The tilt of our rotary table is read on a disc with a line for every degree round its rim. Design the fixed vernier beside it, so that tilt can be read to 2 minutes.

The disc is 212 mm in diameter and turns against the flat outer face of a cast iron cheek. Its lines start at that face and run at least 4.5 mm outward along the rim. Radii are from the disc's axis. Angles run counterclockwise as seen from outside, from the horizontal on the right.

At level, the disc's zero stands at 165 degrees, and the scale should run on counterclockwise from there, as the disc turns clockwise when the table tilts. The cheek's face is flat out to 120 mm radius between 162 and 197 degrees. 

The fitter must be able to zero it once the table is level. It gets wet with coolant. One per table, 120 a year.

Reading 2 minutes means splitting a degree into 30. I engrave 31 lines over 29 degrees, so each space is 2 minutes short of a degree, and the line that meets one on the disc gives the reading.

The plate is an arc, laser cut from 2 mm stainless 304, which stands the coolant unpainted. At that thickness at least 2.5 mm of each disc line still shows above it.

Its inner edge is at 106.3 mm radius, 0.3 mm from the disc: close enough to compare lines, without rubbing. The outer edge is at 118 mm, inside the flat face.

The lines are fine V-grooves, 0.15 mm deep, as neighbouring pairs differ by only 0.06 mm at the rim. Every fifth and tenth is longer, for counting.

Two M3 screws hold it at 114 mm radius, where their heads clear the longest lines. They sit in curved slots that give one degree of adjustment each way for zeroing.

The part in build123d (millimetres):

```python
"""Vernier."""

from math import cos, radians, sin, tan
from build123d import *

UP = (0, 0, 1)


def polar(r, angle, *z):
    return (r * cos(radians(angle)), r * sin(radians(angle)), *z)


TICK_LENGTHS = (2.5, 3.6, 4.8)
LINE_DEPTH, LINE_ANGLE = 0.15, 60  # the fine lines that are read against a vernier
DISC_D = 212
VERNIER_RS, VERNIER_T, VERNIER_ZERO, VERNIER_PARTS, VERNIER_SCREW_R, VERNIER_SCREWS = (DISC_D / 2 + 0.3, 118), 2, 165, 30, 114, (172, 188)  # reads 2 minutes


def arc_band(inner, outer, start, end):
    with BuildSketch(mode=Mode.PRIVATE) as shape:
        with BuildLine():
            a, b = (CenterArc((0, 0), r, start, end - start) for r in (outer, inner))
            Line(a @ 0, b @ 0)
            Line(a @ 1, b @ 1)
        make_face()
    return shape.sketch


def scale_marks(count, step, first=0):
    """Angle and length of each tick; every fifth and tenth is longer."""
    return [(first + k * step, TICK_LENGTHS[(k % 5 == 0) + (k % 10 == 0)]) for k in range(count)]


VERNIER_MARKS = scale_marks(VERNIER_PARTS + 1, 1 - 1 / VERNIER_PARTS, VERNIER_ZERO)


def vernier_outline():
    with BuildSketch(mode=Mode.PRIVATE) as outline:
        add(arc_band(*VERNIER_RS, VERNIER_ZERO - 1.5, VERNIER_MARKS[-1][0] + 1.5))
        fillet(outline.vertices(), 1)
        for a in VERNIER_SCREWS:  # slots, to zero it once the table is level
            SlotArc(Edge.make_three_point_arc(*[polar(VERNIER_SCREW_R, a + s) for s in (-1, 0, 1)]), 3.4, mode=Mode.SUBTRACT)
    return outline.sketch


half = 2 * LINE_DEPTH * tan(radians(LINE_ANGLE / 2))
with BuildPart() as vernier:
    extrude(vernier_outline(), VERNIER_T, dir=UP)
    for angle, length in VERNIER_MARKS:
        with BuildSketch(Plane(polar(VERNIER_RS[0] - 0.5, angle, VERNIER_T), UP, polar(1, angle, 0))):
            Polygon((-LINE_DEPTH, 0), (LINE_DEPTH, -half), (LINE_DEPTH, half), align=None)
        extrude(amount=length, mode=Mode.SUBTRACT)

result = vernier.part
```
